A robot's squeegee arm swings ±30° about an upright pin, and that pin is yours. It hangs from an 8 mm stainless plate with a 20.2 mm hole and never has to come off it. Measure down from the plate's underside.

Two 6804 bearings (20 × 32 × 7) sit in the arm's hub, the upper from 3 to 10 mm down and the lower from 28 to 35 mm. The upper one is to be tight on the pin; the lower one is tight in the hub. A flat 23.5 mm washer with an M6 screw closes the lower end and carries the arm when it is lifted. The bearings mustn't be squeezed together when that screw is tightened. A snag bends the pin with 50 N·m at the plate. Wet, with detergent. 200 pieces a year.

The joint is permanent, so I weld it. Welding to a stainless plate in the wet points to 304, turned from bar. At 20 mm diameter, 50 N·m gives 50,000 / 785 = 64 MPa, which is modest for 304.

A 34 mm collar, 2 mm thick, bears on the plate's underside and sets the pin square. Above it an 8 mm long spigot fills the hole, with a 2 mm chamfer at the top for the weld. Under the collar a 23.5 mm shoulder, 1 mm high, touches only the upper bearing's inner ring.

The seats differ by a hair. The upper is 20.01 mm, for a press fit. Below it the pin is 19.99 mm, so the lower bearing slides and can't fight the upper one.

The pin ends 35.1 mm under the plate, 0.1 mm past the lower bearing. The washer therefore stops on the pin and not on the bearing, however hard the M6 screw is tightened. Its thread is 14 mm deep.

CAD program (CadQuery, mm):

```python
"""Swing pin, upright as fitted: z points up, and the plate's underside is at z = 131."""

import math
import cadquery as cq


def tan(angle):
    return math.tan(math.radians(angle))


PITCH = {3: 0.5, 4: 0.7, 5: 0.8, 6: 1, 8: 1.25, 10: 1.5}
PLATE = 4
SHEET = 3
LIFT = 60
TOWER_Z = 125
DECK_MOUNT = (25, 10)
FOOT_TOP = TOWER_Z + DECK_MOUNT[1] + PLATE
SWING_PIN = 20
ARM_T = 8
SWING_BEARING_W = 7
SWING_SHOULDER = 23.5
BLADE_H = 42
BEAM_Z = LIFT + BLADE_H
BEAM_TOP = BEAM_Z + SHEET
YOKE_GAP = 9
ARM_TOP = BEAM_TOP - YOKE_GAP
ARM_Z = ARM_TOP - ARM_T


def turned(profile):
    """Revolves a profile of (radius, height) about z."""
    return cq.Workplane("XZ").polyline(profile).close().revolve(360, (0, 0, 0), (0, 1, 0))


def tapped(d, start, depth):
    """A blind tapped hole, upward from height start: the thread, the core hole beyond it and the drill's point."""
    core = round(d - PITCH[d] + 0.01, 1)
    floor = start + depth + 3 * PITCH[d]
    return turned([(0, start), (d / 2, start), (d / 2, start + depth), (core / 2, start + depth),
                   (core / 2, floor), (0, floor + core / 2 / tan(59))])


SWING_Z = (ARM_Z + 3, FOOT_TOP - ARM_T - 3)
SWING_SEATS = (ARM_TOP, SWING_Z[1] - SWING_BEARING_W)
SWING_END, SWING_COLLAR, SWING_TAP = SWING_SEATS[0] - 0.1, 34, 14  # the washer stops on the pin's end, so the bearings aren't pinched
SWING_SLIP, SWING_SEAT = SWING_PIN / 2 - 0.005, SWING_PIN / 2 + 0.005  # the lower bearing is pressed into the hub and slides on g5; the upper is pressed on k5, and slides into the hub
SWING_PROFILE = [(SWING_SLIP - 1, SWING_END), (SWING_SLIP, SWING_END + 1), (SWING_SLIP, SWING_SEATS[1] - 1), (SWING_SEAT, SWING_SEATS[1]), (SWING_SEAT, SWING_Z[1]),
                 (SWING_SHOULDER / 2, SWING_Z[1]), (SWING_SHOULDER / 2, SWING_Z[1] + 1), (SWING_COLLAR / 2, SWING_Z[1] + 1),
                 (SWING_COLLAR / 2, FOOT_TOP - ARM_T), (SWING_PIN / 2, FOOT_TOP - ARM_T), (SWING_PIN / 2, FOOT_TOP - 2), (SWING_PIN / 2 - 2, FOOT_TOP)]

result = turned([(0, SWING_END), *SWING_PROFILE, (0, FOOT_TOP)]).cut(tapped(6, SWING_END, SWING_TAP))
```
